Under each of a robot's two camera booms hangs a short member that carries the camera inboard of the boom, so that the pair sees the work from closer together. Measured from the boom's centreline, the camera's axis is 49 mm inboard; its 44 mm wide plate sits on this member's front face with M5 screws 13 mm either side of that axis, and an M3 screw on the axis comes through from behind to hold the camera's stem. The boom is 25 mm slotted profile, with an angle bracket on each side that ends 37.5 mm from the centreline and whose M5 screw enters this member's top face 25 mm from it. It may reach 84 mm inboard and 86 mm outboard. A knock of 10 N can hit the camera 107 mm ahead, users want to shift the camera sideways, and 120 are needed a year.

Sideways adjustment settles it: in slotted profile the bracket screws can be loosened and the whole member slid under the boom. I use the boom's 25 mm section, sawn square to 124 mm.

It starts 71 mm inboard, flush with the edge of the camera's plate, and ends 53 mm outboard. That covers the outer bracket and leaves 15.5 mm of slot past it, of which 13 mm can be used for shifting inboard before the inner end reaches its 84 mm limit.

The only hole is 3.4 mm, front to back, 22 mm from the inner end on the camera's axis. The stem's screw head sinks into the rear slot and seats on its floor, so the screw pulls stem, plate and profile together.

A 10 N sideways knock 107 mm ahead twists the member under the boom by 1.1 N m. The bracket screws, 50 mm apart, resist it with 21 N of friction each, which an M5 screw gives easily.

The model, in build123d:

```python
"""Cross arm. z runs outboard from its inner end, x up, y front to back.

CROSS_X and CAMERA_X are measured from the robot's middle, which lies 139 mm inboard of the boom's centreline.
"""

from functools import cache
from math import cos, radians, sin
from build123d import *

CLEAR_M3 = 3.4
PROFILE, PROFILE_R, PROFILE_BORE, CORNER_VOID, CORNER_VOID_AT = 25, 1.5, 4.2, 3.6, 9.3
SLOT_W, SLOT_LIP, SLOT_ROOM, SLOT_SIDE, SLOT_FLOOR, SLOT_FLOOR_W = 6.5, 1.8, 12, 7.2, 4.3, 6.2
HALF = PROFILE / 2
CROSS_X = (68, 192)
CAMERA_X = 90
Y = Vector(0, 1, 0)
Z = Vector(0, 0, 1)
BOTTOM = (Align.CENTER, Align.CENTER, Align.MIN)


def plane(origin, z=Z, x=None):
    return Plane(origin=origin, z_dir=z, x_dir=x)


def boss(points, d, height, along=Z, mode=Mode.ADD):
    with Locations(*(plane(p, along).location for p in points)):
        Cylinder(d / 2, height, align=BOTTOM, mode=mode)


def holes(points, d, depth, along=Z):
    boss(points, d, depth, along, Mode.SUBTRACT)


@cache
def profile():
    slot = [(SLOT_FLOOR, SLOT_FLOOR_W / 2), (SLOT_SIDE, SLOT_ROOM / 2), (HALF - SLOT_LIP, SLOT_ROOM / 2), (HALF - SLOT_LIP, SLOT_W / 2), (HALF, SLOT_W / 2)]
    with BuildSketch() as section:
        RectangleRounded(PROFILE, PROFILE, PROFILE_R)
        with PolarLocations(0, 4):
            Polygon(*((x, -y) for x, y in slot), *slot[::-1], align=None, mode=Mode.SUBTRACT)
        with GridLocations(2 * CORNER_VOID_AT, 2 * CORNER_VOID_AT, 2, 2):
            Circle(CORNER_VOID / 2, mode=Mode.SUBTRACT)
        Circle(PROFILE_BORE / 2, mode=Mode.SUBTRACT)
    return section.sketch


def member(length, mitre=0):
    """The cut at z = 0 moves along the member by tan(mitre) for each millimetre of y."""
    with BuildPart() as bar:
        extrude(Pos(0, 0, -PROFILE) * profile(), length + PROFILE, dir=Z)
        split(bisect_by=plane((0, 0, 0), (0, -sin(radians(mitre)), cos(radians(mitre)))))
    return bar.part


@cache
def make_cross_arm():
    with BuildPart() as arm:
        add(member(CROSS_X[1] - CROSS_X[0]))
        holes([(0, -HALF, CAMERA_X - CROSS_X[0])], CLEAR_M3, PROFILE, Y)  # for the stem's screw
    return arm.part


result = make_cross_arm()
```
